- Lower cross-piece of a sliding frame that carries a router spindle; it travels down close to the work.
- Datum: the plane of the guide rods, and the frame's midline.
- On top: two 16 mm rods 66.5 mm either side, with 8 mm spigots 2.5 mm long, parallel within 0.03 mm; two 20 x 20 mm uprights 36.5 mm either side. All are tapped M5 from below.
- Behind: a guide block passes 11.5 mm behind the rod plane.
- In front: the spindle's collet nut turns about an axis 57 mm ahead and is 23 mm over its corners. The spindle's barrel ends 1 mm above the member.
- Nothing may hang below the underside.
- Upper stop: a bracket 32 mm wide lands on the middle of the top, with up to 430 N.
- Ten a year.

The block behind leaves 11.5 mm, so a 40 mm wide member can't be centred under the rods. I set 20 x 40 mm slotted profile forward and stand rods and uprights on its rear slot. It then reaches 10 mm behind the rod plane, 1.5 mm clear of the block, and 30 mm ahead, well short of the collet nut.

The piece is 6063, sawn to 150 mm, which just covers the outsides of the rods. The M5 screws come up from below through 10 mm counterbores, 6.1 mm deep. Those reach the floor of the lower slot, so the heads bear on the core and stay inside the profile.

The rods' places come from two 8 mm seats bored through the lips of the upper slot, both in one set-up. Black anodising protects the surface.

The part in CadQuery (millimetres):

```python
"""Lower member. Rods and uprights stand on its rear slot, so that it passes the guide block behind.

The origin is the middle of the profile: the rod plane lies at y = 10 and the top at z = 10; the spindle is toward -Y.
"""

import math
import cadquery as cq

CLEAR = {2: 2.4, 3: 3.4, 4: 4.5, 5: 5.5, 6: 6.6}  # clearance holes
CORE = {3: 2.5, 4: 3.3, 5: 4.2, 6: 5}  # tap drills
LEAD_IN = 0.5
ROD_X = 66.5
MODULE, SLOT, SLOT_LIP, SLOT_W, SLOT_DEEP, PROFILE_WEB, PROFILE_R = 20, 6.2, 1.8, 11, 6.1, 1.5, 1.5  # 20 series, slot 6
MEMBER_L = 150
UPRIGHT_X = 36.5
FRAME_HOLES = (-ROD_X, -UPRIGHT_X, UPRIGHT_X, ROD_X)
FRAME_SINK = 10
SPIGOT_D = 8
SPIGOT_L = 2.5
RIGHT = (1, 0, 0)
DOWN = (0, 0, -1)
SIDES = (1, -1)  # right, then left


def seat(d, depth):
    """The room of a round seat with its lead-in, down from z = 0."""
    return (
        cq.Workplane("XZ")
        .polyline([(0, 0), (0, -depth), (d / 2, -depth), (d / 2, -LEAD_IN), (d / 2 + LEAD_IN, 0)])
        .close()
        .revolve(360, (0, 0, 0), (0, 1, 0))
    )


def profile_section(cells):
    """Section of a slotted profile of one or two cells, which lie along x."""
    half, core = MODULE / 2, MODULE / 2 - SLOT_DEEP
    skew, lip = PROFILE_WEB / math.sqrt(2), half - SLOT_LIP
    flank = [(SLOT / 2, half), (SLOT / 2, lip), (SLOT_W / 2, lip), (SLOT_W / 2, SLOT_W / 2 + skew), (core - skew, core)]
    slot = flank[::-1] + [(-x, y) for x, y in flank]
    centres = [(k - (cells - 1) / 2) * MODULE for k in range(cells)]
    turns = [(x, turn) for x in centres for turn in (0, 180)] + [(centres[0], 90), (centres[-1], -90)]
    section = (
        cq.Sketch()
        .rect(cells * MODULE, MODULE)
        .vertices()
        .fillet(PROFILE_R)
        .reset()
        .push([cq.Location((x, 0, 0), (0, 0, 1), turn) for x, turn in turns])
        .polygon(slot + slot[:1], mode="s")
        .reset()
        .push([(x, 0) for x in centres])
        .circle(CORE[5] / 2, mode="s")
        .reset()
    )
    if cells == 2:  # the hollow between the cores
        neck = half - SLOT_W / 2 - SLOT_LIP
        quarter = [(SLOT_DEEP, core - skew), (neck, half - neck - skew), (neck, lip)]
        upper = quarter + [(-x, y) for x, y in quarter[::-1]]
        hollow = upper + [(-x, -y) for x, y in upper]
        section = section.polygon(hollow + hollow[:1], mode="s")
    return section


member = cq.Workplane("YZ").placeSketch(profile_section(2)).extrude(MEMBER_L / 2, both=True)

underside = cq.Workplane(cq.Plane(origin=(0, MODULE / 2, -MODULE / 2), xDir=RIGHT, normal=DOWN))
member = (
    member.copyWorkplane(underside)
    .pushPoints([(x, 0) for x in FRAME_HOLES])
    .cboreHole(CLEAR[5], FRAME_SINK, SLOT_DEEP, MODULE)
)

for s in SIDES:
    member = member.cut(seat(SPIGOT_D, SPIGOT_L + LEAD_IN).translate((s * ROD_X, MODULE / 2, MODULE / 2)))

result = member
```
